On the roof of an obstacle sensor, echoes of 940 nm infrared light must reach a small clear rod from every side. This part shields the rod from touch, dirt and visible light.

Heights are above the sensor's mounting face, on the rod's axis:
- Roof of the housing: from 13.4 to 14.6 mm, with a 5.5 mm hole. The part is fitted from below and must not come out upward.
- Under the roof there is a round space of 8.8 mm bore.
- Rod: 2.5 mm in diameter, top at 15.9 mm. Light enters it between about 14.9 and 15.9 mm.
- The rod's foot has a 3.1 mm spigot from 12.4 to 13.0 mm, which this part must centre. A wider shoulder lies against this part at 12.4 mm.

Fingers will press on it when the sensor is plugged in. The need is 100,000 a year.

The material comes first: black PC of a grade that passes infrared and stops visible light, and is tough enough for a finger's push. It is injection moulded in a polished cavity, since a rough face would scatter the echo.

A 5.4 mm cylinder rises through the hole and ends at 15 mm in a half sphere, so the top is at 17.7 mm. Inside, a 3.2 mm bore ends in a half sphere about the same centre. The wall is therefore 1.1 mm everywhere above the flange, and an echo from any side crosses the same thickness. The rod's upper edge lies 1.54 mm from that centre, just inside the 1.6 mm hollow.

A flange 7.4 mm across and 1 mm thick bears against the roof from below. It keeps the dome from being pulled out and gives the glue a face. The open end of the bore takes the rod's 3.1 mm spigot with 0.15 mm of play, which centres it.

Without draft, the cylinder, the bore and the flange's rim would drag on the polished steel, so each has 0.5°, widening toward the foot. The cylinder grows to 5.43 mm under the roof, still free in its 5.5 mm hole, and the bore to 3.25 mm at its open end, where a straight bore would leave the spigot 0.1 mm of play instead of 0.15 mm. The rod can thus stand 0.07 mm off the axis. Its upper edge is then 1.596 mm from the half spheres' centre, and only just fits in the hollow.

The model, in build123d:

```python
"""Module dome."""

import math
from build123d import *

WALL = 1.2
SENSOR_H = 14.6
DOME_D = 5.4
DOME_Z = SENSOR_H + 0.4
DOME_BORE = 3.2
DOME_FLANGE_D = 7.4
DOME_FOOT = SENSOR_H - WALL - 1
ON_FLOOR = (Align.CENTER, Align.CENTER, Align.MIN)


def slope(degrees):
    return math.tan(math.radians(degrees))


def peg(d, z0, z1, draft=0.5):
    """A boss or core pin: d across at its tip z0, growing toward its root z1."""
    plane, length = Plane((0, 0, z0), z_dir=(0, 0, z1 - z0)), abs(z1 - z0)
    return Solid.make_cone(d / 2, d / 2 + length * slope(draft), length, plane) if draft else Solid.make_cylinder(d / 2, length, plane)


with BuildPart() as dome:
    # Rim, cylinder and bore widen toward the foot, so that they leave the polished steel freely
    add(peg(DOME_FLANGE_D, SENSOR_H - WALL, DOME_FOOT))
    add(peg(DOME_D, DOME_Z, SENSOR_H - WALL))
    with Locations((0, 0, DOME_Z)):
        Sphere(DOME_D / 2, arc_size1=0, align=ON_FLOOR)
        Sphere(DOME_BORE / 2, arc_size1=0, align=ON_FLOOR, mode=Mode.SUBTRACT)
    add(peg(DOME_BORE, DOME_Z, DOME_FOOT - 1), mode=Mode.SUBTRACT)

result = dome.part
```
